- Four wheels carry the carriage of a vacuum gate valve along the rear wall. This part holds one wheel, and sets how hard the gate's sealing ring is squeezed.
- Datum: the carriage's edge face. A 6 mm hole enters it, 20 mm deep. An M4 tapped hole from the carriage's flat face meets it 14.5 mm in.
- Wheel bearing: 9 mm bore, 24 mm outside, 7 mm wide. A 1 mm shim ring parts it from the datum.
- Adjustment: the wheel's axis must move from 0 to 0.8 mm rearward of the hole's axis, be set from the outer end, and lock anywhere between.
- Load: 4.1 kN of air and ring squeeze / 4 wheels = 1.03 kN across the axle.
- Room: the body's edge bar is 9.8 mm from the datum, less 0.25 mm of carriage play.
- Vacuum to 1e-8 mbar, 150 °C bake.
- Quantity: 1,200 a year.

The axle must shift its wheel by 0.8 mm and then stay put, so its shank is eccentric by 0.8 mm. A quarter turn covers the whole range, and the middle setting, 30° round, has 0.4 mm either way.

The 5.98 mm shank lies wholly within the 9 mm bearing seat. The bearing can thus be pressed on over it, and a shoulder remains all round to stand on the carriage. Bending at that shoulder is 1,030 N x 4.5 mm / 21 mm³ = 221 MPa, which suits 17-4PH turned from bar bought aged.

A neck 4.15 mm wide and 5 mm in diameter faces the M4 hole. A set screw there locks the axle at any angle and keeps it from creeping out, and its marks stay below the shank's surface.

The 12 mm head holds the bearing's inner ring. It is only 0.8 mm thick, because the edge bar is 1.8 mm beyond the bearing. A 1.2 mm screwdriver slot in it lies in line with the throw.

CAD program (CadQuery, mm):

```python
"""Wheel axle. Turning the eccentric shank moves the gate 0.4 either way, which sets the squeeze of its ring; a set screw locks it"""

import cadquery as cq

FIRM = 0.005
ROLLER, SHIM, AXLE_HEAD = (9, 24, 7), (9, 15, 1), (12, 0.8)  # ball bearing 609 between a shim ring and its axle's head
WHEEL_SHANK = (6, 18)
AXLE_NECK = 4.15
ECCENTRIC = 0.8
WHEEL_LOCK = 14.5


def section(outside, inside=None):
    """The half section of a turned piece."""
    inside = inside or [(0, outside[0][1]), (0, outside[-1][1])]
    return cq.Workplane("XZ").polyline([(d / 2, z) for d, z in outside + inside[::-1]]).close()


def groove(root, z, width, mouth):
    """The section of a square groove, between two diameters."""
    return section([(max(root, mouth), z + i * width / 2) for i in (-1, 1)], [(min(root, mouth), z + i * width / 2) for i in (-1, 1)])


def axle_outside(shank, length, shoulder=SHIM[2]):
    """Its shoulder is z = 0; a shim ring and the bearing lie between that and the head."""
    seat, top = ROLLER[0] + FIRM, shoulder + ROLLER[2]
    return [(shank - 0.6, -length), (shank, 0.6 - length), (shank, 0), (seat - 0.4, 0), (seat, 0.4), (seat, top),
            (AXLE_HEAD[0], top), (AXLE_HEAD[0], top + AXLE_HEAD[1])]


WHEEL_AXLE_OUTSIDE, WHEEL_AXLE_NECK = axle_outside(WHEEL_SHANK[0] - 0.02, WHEEL_SHANK[1]), (WHEEL_SHANK[0] - 1, -WHEEL_LOCK, AXLE_NECK)
AXLE_TOP, AXLE_SLOT = WHEEL_AXLE_OUTSIDE[-1][1], (1.2, 0.7)

shank = (
    section(WHEEL_AXLE_OUTSIDE[:3])
    .revolve(360, (0, 0, 0), (0, 1, 0))
    .cut(groove(*WHEEL_AXLE_NECK, WHEEL_SHANK[0]).revolve(360, (0, 0, 0), (0, 1, 0)))
)
slot = cq.Workplane("XY", origin=(0, 0, AXLE_TOP - AXLE_SLOT[1])).box(AXLE_HEAD[0], *AXLE_SLOT, centered=(True, True, False))

result = (
    section(WHEEL_AXLE_OUTSIDE[3:])
    .revolve(360, (0, 0, 0), (0, 1, 0))
    .union(shank.translate((ECCENTRIC, 0, 0)))
    .cut(slot)
)
```
